- Four of these hang under a pool cleaner, in two rows across it, and close the gap between sole and floor so that suction sweeps dirt in.
- Datum: floor and centre plane. The sole is 8 mm above the floor; the lower edge should hang 3 mm above it.
- Each slides from the side into a keyhole slot whose round part is centred 12.3 mm above the floor. The slot runs from the centre plane to 71 mm out.
- The round part grows from 3.5 mm at the centre to 5.0 mm at the outer end, and the slit below it from 1.6 to 3.1 mm.
- A plate closes the outer end; a second skirt meets the inner end.
- Load: about 1.2 kPa of suction. It must fold over leaves and bumps, and not mark vinyl.
- 80,000 a year.

Suction on the free 5 × 71 mm is only 0.0012 × 355 = 0.4 N, so the lip can be thin and soft: 1.3 mm of injection moulded TPE. It folds for a leaf and springs back.

From the bead's axis the lip hangs 9.3 mm, which puts its edge 3 mm above the floor. The edge is rounded to 0.5 mm.

The bead tapers with the slot, from 3.2 mm at the inner end to 4.7 mm at the outer, with about 0.15 mm clearance all round. It therefore slides in loosely and fits along its whole length only when home. Everywhere it is wider than the slit, so it can't be pulled down and out.

The piece is 70.7 mm long, with 0.1 mm left at the centre and 0.2 mm at the closing plate. It needs no glue or screw. It is symmetrical about its lip, so one mould serves all four places.

The model, in build123d:

```python
"""Skirt."""

import math
from functools import cache
from build123d import *

DRAFT = 0.6
PLATE_IN = 71
SKIRTS, SKIRT_GAP = (Vector(-42.5, 12.3), Vector(42.5, 12.3)), 3  # the beads' axes, and the lips above the floor
SKIRT_LIP = 1.3
SKIRT_BEAD = 3.2
END_PLAY = 0.2
ORIGIN = Vector(0, 0)


def patch(*points):
    face = Face(Wire.make_polygon(points))
    return face if face.normal_at().Z > 0 else Face(Wire.make_polygon(points[::-1]))


def turned(profile, centre=ORIGIN):
    """The profile (radius, height) turned about Z."""
    with BuildPart() as solid:
        with BuildSketch(Plane.XZ):
            add(patch(*profile))
        revolve(axis=Axis.Z)
    return Pos(centre) * solid.part


def post(centre, diameter, root, tip, lead=0, taper=DRAFT):
    """A round boss or core pin that has its diameter at the tip and widens toward the root."""
    way, radius = math.copysign(1, tip - root), diameter / 2
    end = [(radius, tip - way * lead), (radius - lead, tip)] if lead else [(radius, tip)]
    return turned([(0, root), (radius + abs(tip - root) * math.tan(math.radians(taper)), root), *end, (0, tip)], centre)


@cache
def make_skirt():
    """A soft lip, along X, on a bead that tapers like its slot, along Y. It folds back over leaves and bumps.

    X points down and Y outward. The origin is on the bead's axis in the centre plane, 12.3 above the floor.
    """
    start, end = END_PLAY / 2, PLATE_IN - END_PLAY
    with BuildPart() as skirt:
        add(Rot(-90, 0, 0) * post(ORIGIN, SKIRT_BEAD, end, start))
        with Locations((0, start)):
            Box(SKIRTS[0].Y - SKIRT_GAP, end - start, SKIRT_LIP, align=(Align.MIN, Align.MIN, Align.CENTER))
        fillet(skirt.edges().filter_by(Axis.Y).group_by(Axis.X)[-1], 0.5)
    return skirt.part


result = make_skirt()
```
